When somebody pushes a 1.66 m tall robot, its round base tilts on its castors. This part then meets the floor and stops the tilt. It also takes knocks before the plastic skirt does.

Positions are from the base's centre, x to the left and y to the back, in mm.

- It hangs from eight posts, 20 mm thick with 6.6 mm bores, at (±88, −254), (±249, −102), (±249, 102) and (±105, 248). They end 22 mm above the floor.
- Keep at least 10 mm above the floor.
- The skirt's radius is 292; reach past it, but not past 305.
- Four castors sweep circles of 54 mm radius about (±149, −178) and (±164, 164).
- Four floor sensors, at radius 267 and ±27.5° and ±59° from the front, each need a clear circle of 30 mm.
- Load: 550 N upward at any point of the rim.
- Five a year.

The part has to reach the floor first in every direction, so it is a full circle, 298 mm in radius. At 10 mm thick it hangs 12 mm above the floor.

The band is 20 mm wide, with a rounded lug and an M6 thread at each post. Round bites of 56 mm radius clear the castors, and notches of 17 mm radius clear the sensors' beams. Beside a castor only about 10 mm of width is left, halfway between posts 221 mm apart. There 550 N × 221 / 4 gives 30 N m, or about 185 MPa even if the posts held the ends loosely. S235 yields at 235 MPa, so a narrower or thinner band would have little left.

It is laser-cut from mild steel plate, whose weight lies as low in the robot as it can. Inner corners have a 4 mm radius. Both outer edges of the rim are chamfered 0.5 mm, because feet and hands meet them.

The part in FreeCAD (millimetres):

```python
"""Anti-tip ring."""

import math
import FreeCAD as App
import Part
from FreeCAD import Vector

Z = Vector(0, 0, 1)


def sin(degrees):
    return math.sin(math.radians(degrees))


def cos(degrees):
    return math.cos(math.radians(degrees))


def symmetric(half):
    return half + [(-p[0], *p[1:]) for p in half[::-1] if p[0]]


CASTORS = symmetric([(149, -178), (164, 164)])
CASTOR_ROOM = 56
RING_R = 298
RING_W = 20
RING_T = 10
RING_LUG = 13
RING_NOTCH = 17
RING_CORNER = 4
RING_POSTS = symmetric([(88, -254), (249, -102), (249, 102), (105, 248)])
RING_EDGE = 0.5
EDGE_ANGLES, EDGE_R = {"left front": 27.5, "right front": -27.5, "left side": 59, "right side": -59}, 267
EDGE_SENSORS = [(EDGE_R * sin(a), -EDGE_R * cos(a)) for a in EDGE_ANGLES.values()]


def rod(x, y, radius):
    """A cylinder through the ring's thickness, its seam towards the ring's middle."""
    cylinder = Part.makeCylinder(radius, RING_T, Vector(x, y, -RING_T / 2))
    return cylinder.rotated(Vector(x, y, 0), Z, math.degrees(math.atan2(-y, -x)))


def lug(x, y):
    """A lug round a post, running out into the ring."""
    post = Vector(x, y, -RING_T / 2)
    out = Vector(x, y, 0).normalize() * RING_LUG
    side = Vector(-out.y, out.x, 0)
    start, end = post + side, post - side
    nose = Part.Arc(start, post - out, end).toShape()
    sides = Part.makePolygon([end, end + out, start + out, start])
    return Part.Face(Part.Wire([nose] + sides.Edges)).extrude(Z * RING_T)


def anti_tip_blank():
    base = Vector(0, 0, -RING_T / 2)
    # the bore's seam falls in the room for a castor
    opening = Part.makeCylinder(RING_R - RING_W, RING_T, base).rotated(Vector(0, 0, 0), Z, 45)
    opening = opening.cut([lug(x, y) for x, y in RING_POSTS])
    castor_rooms = [rod(x, y, CASTOR_ROOM) for x, y in CASTORS]
    notches = [rod(x, y, RING_NOTCH) for x, y in EDGE_SENSORS]  # for the sensors' beams
    blank = Part.makeCylinder(RING_R, RING_T, base).cut([opening] + castor_rooms + notches)

    # upright edges where the lugs, castor rooms and notches meet the bore
    corners = [e for e in blank.Edges
               if abs(e.CenterOfMass.z) < 0.01
               and abs(math.hypot(e.CenterOfMass.x, e.CenterOfMass.y) - (RING_R - RING_W)) < 0.1]
    blank = blank.makeFillet(RING_CORNER, corners)

    # tapped M6 holes, plain at their major diameter
    return blank.cut([rod(x, y, 6 / 2) for x, y in RING_POSTS])


ring = anti_tip_blank()
rims = [e for e in ring.Edges if isinstance(e.Curve, Part.Circle) and abs(e.Curve.Radius - RING_R) < 0.01]
result = ring.makeChamfer(RING_EDGE, rims)
Part.show(result)
```
